- Two of these hold a row of 16 battery cells clamped between end plates, for life.
- The end plates' outer faces are 406 mm apart. The plates are 184 mm high with 8 mm radii at their top and bottom shoulders.
- Each band runs 40 mm to one side of the row's centreline, over a pair of ribs that together span 15 mm at their root.
- Force on the row: 1.8 kN new, an estimated 5.4 kN when the cells have swollen, shared by both bands. The cells swell by 10 mm in all. Foam must take that up, not the bands.
- The cans are live and 173 mm high. Keep 5 mm from them.
- Room: a tray lies 94.5 mm below the row's middle. Other parts leave 28 to 53 mm from the centreline free, except at the row's ends: an angle 2.5 mm thick lies on the tray from 201 mm off the row's middle outward, and a sheet stands 3.5 mm beyond the plates' outer faces.
- A press holds the row short while the bands go on. A separate strap, 50 mm long, joins each band's ends on top.
- 800,000 a year.

The load is pure pull along a closed path, so the lightest answer is a loop of thin strip. Round-edged 304 stainless strip is bought to width, needs no coating and is simply bent at four corners.

- **Section 16 x 0.8 mm.** Two bands give four strands: 5,400 / (4 x 12.8) = 105 MPa, about half the yield of annealed 304. Over 406 mm the strip then stretches by only some 0.2 mm, so the foam takes the swelling. The 16 mm width covers both ribs.
- **Loop 406 x 184 mm inside, corners 8 mm.** It follows the plates' shoulders, so the strip is not bent over an edge. Top and bottom runs pass 5.5 mm from the cans, and the lower one clears the tray by 1.7 mm. Its round corners clear the angles on the tray by 1.2 mm, and the ends clear the sheets by 2.7 mm.
- **Ends on top, 1 mm apart.** The strap covers 24.5 mm of each end. The loop can be closed on a gauge before it is slid over the pressed row, so it needs no welding beside the cells.

The model, in FreeCAD:

```python
"""Row band. A loop of strip whose ends meet on top, under the strap; 105 MPa at the end of the cells' life.

X runs along the row and Z up, both from the row's middle; Y = 0 is the middle of the band's width, 40 mm to one side of the row's centreline.
"""

import FreeCAD as App
import Part
from FreeCAD import Vector

CELL_T = 21
CELL_W = 173
ROW_CELLS, LINER_T, END_SHEET_T, CAN_MARGIN = 16, 0.5, 1, 5  # the margin keeps plates and bands 6.3 of creepage from the cans
SPACER_T = 2
CELL_PITCH = CELL_T + SPACER_T
SPACER_XS = [(k - ROW_CELLS / 2) * CELL_PITCH for k in range(ROW_CELLS + 1)]
ROW_END = SPACER_XS[-1] + END_SHEET_T
PLATE_T = 18
PLATE_H = CELL_W + 2 * (LINER_T + CAN_MARGIN)
PLATE_R = 8
BAND_W = 16
BAND_T = 0.8
BAND_GAP = 1


def rounded_block(length, width, height, r):
    """A block centred on the origin, with a radius on its four edges along Y."""
    block = Part.makeBox(length, width, height, Vector(-length / 2, -width / 2, -height / 2))
    return block.makeFillet(r, [e for e in block.Edges if e.BoundBox.YLength > width / 2])


length = 2 * (ROW_END + PLATE_T)
band = rounded_block(length + 2 * BAND_T, BAND_W, PLATE_H + 2 * BAND_T, PLATE_R + BAND_T)
band = band.cut(rounded_block(length, BAND_W, PLATE_H, PLATE_R))
band = band.cut(Part.makeBox(BAND_GAP, 2 * BAND_W, PLATE_H, Vector(-BAND_GAP / 2, -BAND_W, 0)))

result = band
Part.show(result)
```
